- Job: carry heat from a drone's motor controller board to the metal heat sink below it, and insulate the two. The controller feeds a 500 W motor at 22.2 V.
- Datum: the board's middle, on its flat underside.
- The sink's raised face is flat, about 31.5 x 23.5 mm, with its middle at x = 7.5. It lies 1.2 mm below the board; hard stops set this gap.
- Three live solder joints stand out of the underside at x = 13, y = -5.8, 0 and 5.8, in holes of 1.8 mm. The sink has a pocket of 18 x 6 mm for them, long in y.
- The board is 1.6 mm thick and held only near its rim, so it must not be bowed.
- The sink is fitted from below, in one movement.
- 16,000 a year.

The gap is fixed, so the pad has to take up the scatter of board and casting without pushing hard on a thin board. I choose soft silicone gap filler, 1.5 mm thick, which the 1.2 mm gap squeezes by a fifth.

The outline is 31 x 23 mm with 3 mm corners, just inside the sink's face, so no edge hangs over when the pad is stuck on. A slot of 18 x 6 mm at x = 13 clears the joints' holes by about 2 mm all round, and leaves bridges of 2.5 mm at its ends that keep the pad in one piece. Silicone keeps its volume, so the squeezed edges bulge by about 1 mm on average (605 mm² x 0.3 mm, spread over 146 mm of edge 1.2 mm high), past the sink's face and into the slot. The pad is soft and insulates, so it does no harm even where it touches a joint.

The sheet is self-adhesive. The pad is stuck to the sink first and stays in place while the sink goes up. Outline and slot are cut in one stroke of a steel-rule die, which is cheap and suits a soft sheet.

The model, in OpenSCAD:

```openscad
// Thermal pad, drawn unsqueezed. z = 0 is its underside, on the sink's face, 1.2 mm below the board's underside; x and y start at the board's middle.

$fn = 96;

// soft gap filler under the transistors
PAD = [31, 23];
PAD_X = 7.5;
PAD_T = 1.5;
PAD_WINDOW = [18, 6];
PAD_RADIUS = 3;
PHASE_X = 13;
eps = 0.01;

module pad_outline() {
    translate([PAD_X, 0])
        offset(r = PAD_RADIUS)
            offset(delta = -PAD_RADIUS)
                square(PAD, center = true);
}

// Room for the phase leads' solder joints.
module pad_window() {
    reach = (PAD_WINDOW[0] - PAD_WINDOW[1]) / 2;
    translate([PHASE_X, 0])
        hull()
            for (y = [-reach, reach])
                translate([0, y])
                    circle(d = PAD_WINDOW[1]);
}

module thermal_pad() {
    difference() {
        linear_extrude(height = PAD_T)
            pad_outline();
        translate([0, 0, -eps])
            linear_extrude(height = PAD_T + 2 * eps)
                pad_window();
    }
}

thermal_pad();
```
